- Purpose: hold and shade a forward camera at the middle of a robot's mast crossbar, and keep rain off its lead.
- Datum: the middle of the bar's underside. The bar is 38.1 mm deep and 50.8 mm high. M5 screws come up through it 62 mm to each side.
- The camera's lens axis is 58 mm up and points forward. Its body is 64 mm wide, 42 mm high and 52 mm deep, with a lens nose of 31 mm. It has two M4 threads in its front, 25 mm to each side and 6 mm below the axis.
- Its lead rises from a bush in the bar's top, 7 mm behind the bar's centreline, and must reach the camera's back without a sharp bend.
- The camera weighs 210 g; the mast shakes and brushes branches.
- 150 a year, outdoors.

A cover that straddles the bar can shelter camera, lead and bush together, so I fold one from a single 2 mm blank of 5052. It is 100 mm wide, 240 mm long and 80 mm high. The sides are notched 42 mm wide for the bar, which leaves 2 mm in front and behind.

Inside each notch a tab folds outward and lies on the bar's top. It carries a clinch nut for the M5 screw, so no loose nut has to be held.

The front wall stands 120 mm ahead of the bar's centre. The camera bolts against its back, with the lens in a 32 mm hole, and 47 mm remain between camera and bar for the lead's bend. The underside is open, so water drains. The lower edges of the sides turn inward by 12 mm, which stiffens them against branches.

The part in FreeCAD (millimetres):

```python
"""Camera hood. Straddles the crossbar and sits on two tabs; origin in the middle of the bar's underside."""

import math
import FreeCAD as App
import Part
from FreeCAD import Vector

GRID_HOLE = 10.5  # square, for 3/8 inch carriage bolts; round where an M8 clinch nut sits
SIDES = (-1, 1)
THIN, THIN_R = 2, 2  # hood, holster and shields, 5052
CLEAR = {3: 3.4, 4: 4.5, 5: 5.5, 6: 6.6, 8: 9}
CLINCH = {5: (6.4, 8.7, 2), 6: (8.7, 11, 4), 8: (GRID_HOLE, 12.7, 5.5)}  # shank, body, height
TUBE = 38.1
BAR_H = 50.8
HOOD_W, HOOD_L, HOOD_H, HOOD_Z, HOOD_LIP, HOOD_SCREW_X = 100, 240, 80, 5, 12, 62
LENS_D = 32
LENS_Z = 58
CAMERA_SCREW = (25, 52)

XZ = App.Rotation(Vector(1, 0, 0), 90)
YZ = App.Rotation(Vector(1, 1, 1), 120)


def corners(points):
    """The corners (x, y) or (x, y, radius) of a closed outline, each as the start, middle and end of its round."""
    out = []
    for before, here, after in zip(points[-1:] + points[:-1], points, points[1:] + points[:1]):
        p, r = Vector(here[0], here[1], 0), here[2] if len(here) > 2 else 0
        if not r:
            out.append((p, p, p))
            continue
        a, b = ((Vector(q[0], q[1], 0) - p).normalize() for q in (before, after))
        half = a.getAngle(b) / 2
        middle = p + (a + b).normalize() * (r / math.sin(half) - r)
        out.append((p + a * (r / math.tan(half)), middle, p + b * (r / math.tan(half))))
    return out


def outline(points):
    """A face within straight lines and rounded corners."""
    area = sum(a[0] * b[1] - a[1] * b[0] for a, b in zip(points, points[1:] + points[:1]))
    rounds = corners(points if area > 0 else points[::-1])
    edges = []
    for (a, middle, b), (c, _, _) in zip(rounds, rounds[1:] + rounds[:1]):
        if (b - a).Length > 1e-6:
            edges.append(Part.Arc(a, middle, b).toShape())
        if (c - b).Length > 1e-6:
            edges.append(Part.LineSegment(b, c).toShape())
    return Part.Face(Part.Wire(edges))


def bent(points, t, r):
    """The section of a folded sheet, t thick to the left of the points, with the inside radius r."""
    p = [Vector(q[0], q[1], 0) for q in points]
    ways = [(b - a).normalize() for a, b in zip(p, p[1:])]
    right, left = [], []
    for q, a, b in zip(p, ways[:1] + ways, ways + ways[-1:]):
        across = Vector(-a.y - b.y, a.x + b.x, 0) * (t / (1 + a.dot(b)))
        turn = a.cross(b).z
        radii = (0, 0) if abs(turn) < 1e-6 else (r + t, r) if turn > 0 else (r, r + t)
        right.append((q.x, q.y, radii[0]))
        left.append((q.x + across.x, q.y + across.y, radii[1]))
    return outline(right + left[::-1])


def both(points):
    """The right half of an outline, followed by its mirror image."""
    return points + [(-p[0], *p[1:]) for p in points[::-1] if p[0]]


def extrude_both(face, rotation, amount):
    """The face turned onto its plane and extruded by the amount each way."""
    solid = face.extrude(Vector(0, 0, 2 * amount))
    solid.Placement = App.Placement(rotation.multVec(Vector(0, 0, -amount)), rotation)
    return solid


x, y, top, bend = HOOD_W / 2, HOOD_L / 2, HOOD_Z + HOOD_H, THIN + THIN_R
knee, notch = HOOD_Z + HOOD_LIP, TUBE / 2 + 2

section = [(x - HOOD_LIP, HOOD_Z), (x, knee), (x, top), (-x, top), (-x, knee), (HOOD_LIP - x, HOOD_Z)]
hood = extrude_both(bent(section, THIN, THIN_R), XZ, y - bend - 1)
hood = hood.cut(Part.makeBox(2 * x, 2 * notch, BAR_H + bend + 2, Vector(-x, -notch, 0)))

tabs = []
for s in SIDES:
    tab = [(s * (x - THIN), BAR_H + bend + 3), (s * (x - THIN), BAR_H), (s * (HOOD_SCREW_X + 8), BAR_H)]
    tabs.append(extrude_both(bent(tab[::s], THIN, THIN_R), XZ, notch - 3))

ends = extrude_both(bent([(y, HOOD_Z), (y, top), (-y, top), (-y, HOOD_Z)], THIN, THIN_R), YZ, x)
face = [(x - HOOD_LIP, HOOD_Z), (x, knee), (x, top - bend - 3), (x - bend - 1, top - bend - 3), (x - bend - 1, top)]
ends = ends.common(extrude_both(outline(both(face)), XZ, y))

hood = hood.multiFuse(tabs + [ends]).removeSplitter()

holes = [Part.makeCylinder(LENS_D / 2, THIN, Vector(0, -y, LENS_Z), Vector(0, 1, 0))]
for s in SIDES:
    holes.append(Part.makeCylinder(CLEAR[4] / 2, THIN, Vector(s * CAMERA_SCREW[0], -y, CAMERA_SCREW[1]), Vector(0, 1, 0)))
    holes.append(Part.makeCylinder(CLINCH[5][0] / 2, THIN, Vector(s * HOOD_SCREW_X, 0, BAR_H)))

result = hood.cut(holes).removeSplitter()
Part.show(result)
```
